This is the turning half of a helicopter's swashplate: it spins at 833 rpm and tilts up to 13° about a spherical bearing, whose centre is the datum.

- The spherical bearing's outer ring is 42 mm across and 16 mm wide. Its ball slides on an upright 25 mm mast, which runs right through the part.
- A ball bearing 50 × 65 × 7, centred 17 mm below, carries the ring that does not turn. That ring's screw heads reach to 10.75 mm below the datum.
- Four link balls, each 12 mm wide, are fixed by M4 screws along y. Their centres lie at datum height, at (44, -16) and (-17, -47) mm and the two points opposite. The first pair drives the ring round; the second moves the blades.

With all servos pushing, each blade link takes 600 N. It works outdoors. 120 a year.

Four arms in one plane around a stepped sleeve suit a block of 7075-T6, profiled and bored in two set-ups.

The arms are 10 mm thick and centred on the datum, so the balls lie level with the tilt centre. Their underside stays 5.75 mm clear of the screw heads below. The seats lie 6 mm short of the ball centres, half a ball's width, with M4 threads 10 mm deep.

A blade arm is 12 mm wide, and its ball sits about 26 mm out from the ring: 600 × 26 = 15.6 N m on 200 mm³, or 78 MPa.

The sleeve takes the spherical bearing in a 42 mm seat from above. Below, its outside is 50 mm for the ball bearing. A 54 mm shoulder stops that bearing on top and a snap ring in a 1.6 mm groove holds it underneath, so it can be changed. The 39 mm bore leaves about 5 mm of wall there. At 13° of tilt its lower edge, 23.5 mm below the datum, comes to 19.5 cos 13° - 23.5 sin 13° = 13.7 mm from the mast's axis, and so clears the mast by 1.2 mm.

CAD program (FreeCAD, mm):

```python
"""Upper swash ring. The datum, the centre of the spherical bearing, lies at z = 277."""

import math

import FreeCAD as App
import Part
from FreeCAD import Vector

PITCH = {3: 0.5, 4: 0.7, 5: 0.8, 6: 1, 8: 1.25, 10: 1.5, 12: 1.75}  # ISO 261 coarse
LEAD_IN = 0.4
K5 = 0.01  # oversize of a bearing seat on a shaft
FORE = App.Rotation(Vector(1, 0, 0), 90)
BALL_HALF = 6
LEVER_T = 8
SWASH_Z = 260
SWASH_BALL_Z = 277
SWASH_GROOVE, SWASH_GROOVE_AT = (48.8, 1.6), Vector(0, 0, SWASH_Z - 3.5)  # snap ring SW 50
HUB_Y = 20
WASHOUT_ARM, PITCH_BALL_AT = 44, (-17, -41)
WASHOUT_LINK_Y = HUB_Y - LEVER_T / 2
DRIVE_SEAT = App.Placement(Vector(WASHOUT_ARM, BALL_HALF - WASHOUT_LINK_Y, SWASH_BALL_Z), FORE)
PITCH_SEAT = App.Placement(Vector(*PITCH_BALL_AT, SWASH_BALL_Z), FORE)


def drilled(body, places, d, depth):
    """A plain hole down from each place."""
    for place in places:
        hole = Part.makeCylinder(d / 2, depth, Vector(0, 0, -depth))
        body = body.cut(hole.transformed(place.toMatrix()))
    return body


def seat(body, places, d, depth):
    """A fitting bore with a lead-in chamfer."""
    body = drilled(body, places, d, depth)
    for place in places:
        cone = Part.makeCone(d / 2, d / 2 + LEAD_IN, LEAD_IN, Vector(0, 0, -LEAD_IN))
        body = body.cut(cone.transformed(place.toMatrix()))
    return body


def tapped(body, places, d, depth, pitches=3):
    """A blind thread; its core hole goes so many pitches deeper."""
    body = drilled(body, places, d, depth)
    return drilled(body, places, d - PITCH[d], depth + pitches * PITCH[d])


def turned(outside, start=0):
    """A round body on the z axis. outside is steps (diameter, up to z) from start."""
    points, low = [Vector(0, 0, start)], start
    for d, high in outside:
        points += [Vector(d / 2, 0, low), Vector(d / 2, 0, high)]
        low = high
    points += [Vector(0, 0, low), points[0]]
    face = Part.Face(Part.makePolygon(points))
    return face.revolve(Vector(0, 0, 0), Vector(0, 0, 1), 360)


def rounding(centre, a, b):
    """The shorter arc from a to b."""
    middle = a + b - centre * 2
    middle = centre + middle * ((a - centre).Length / middle.Length)
    return Part.Arc(a, middle, b).toShape()


def arm(low, high, length, tip_radius, hub_radius=27, root_radius=6):
    """An arm along x between y = low and y = high, with rounded corners and fillets to the hub."""
    reach = hub_radius + root_radius
    y0, y1 = low - root_radius, high + root_radius
    c0 = Vector(math.sqrt(reach**2 - y0**2), y0, 0)
    c1 = Vector(math.sqrt(reach**2 - y1**2), y1, 0)
    hub0, hub1 = c0 * (hub_radius / reach), c1 * (hub_radius / reach)
    root0, root1 = Vector(c0.x, low, 0), Vector(c1.x, high, 0)
    x = length - tip_radius
    tip0, side0 = Vector(x, low, 0), Vector(length, low + tip_radius, 0)
    side1, tip1 = Vector(length, high - tip_radius, 0), Vector(x, high, 0)
    # the chord that closes the outline lies within the wall of the ring
    wire = Part.Wire([
        rounding(c0, hub0, root0),
        Part.LineSegment(root0, tip0).toShape(),
        rounding(Vector(x, low + tip_radius, 0), tip0, side0),
        Part.LineSegment(side0, side1).toShape(),
        rounding(Vector(x, high - tip_radius, 0), side1, tip1),
        Part.LineSegment(tip1, root1).toShape(),
        rounding(c1, root1, hub1),
        Part.LineSegment(hub1, hub0).toShape(),
    ])
    solid = Part.Face(wire).extrude(Vector(0, 0, 10))
    solid.translate(Vector(0, 0, SWASH_BALL_Z - 5))
    return solid


def upper_ring_seats():
    turns = [App.Placement(Vector(0, 0, 0), App.Rotation(Vector(0, 0, 1), a)) for a in (0, 180)]
    return [turn * place for turn in turns for place in (DRIVE_SEAT, PITCH_SEAT)]


drive_y, (pitch_x, pitch_y), under = DRIVE_SEAT.Base.y, PITCH_BALL_AT, SWASH_GROOVE_AT.z
ring = turned([(50 + K5, under - SWASH_GROOVE[1]), (SWASH_GROOVE[0], under), (50 + K5, SWASH_Z + 3.5), (54, SWASH_BALL_Z + 8)], start=under - 3)

drive_arm = arm(drive_y, drive_y + 10, WASHOUT_ARM + 6, 3)
pitch_arm = arm(pitch_x - 6, pitch_x + 6, -pitch_y, 2)
origin, axis = Vector(0, 0, 0), Vector(0, 0, 1)
ring = ring.multiFuse([
    drive_arm,
    drive_arm.rotated(origin, axis, 180),
    pitch_arm.rotated(origin, axis, 90),
    pitch_arm.rotated(origin, axis, 270),
]).removeSplitter()

ring = seat(ring, [App.Placement(Vector(0, 0, SWASH_BALL_Z + 8), App.Rotation())], 42, 16)  # spherical bearing GE25
ring = drilled(ring, [App.Placement(Vector(0, 0, SWASH_BALL_Z + 5), App.Rotation())], 39, 30)
ring = tapped(ring, upper_ring_seats(), 4, 10)

result = ring
Part.show(result)
```
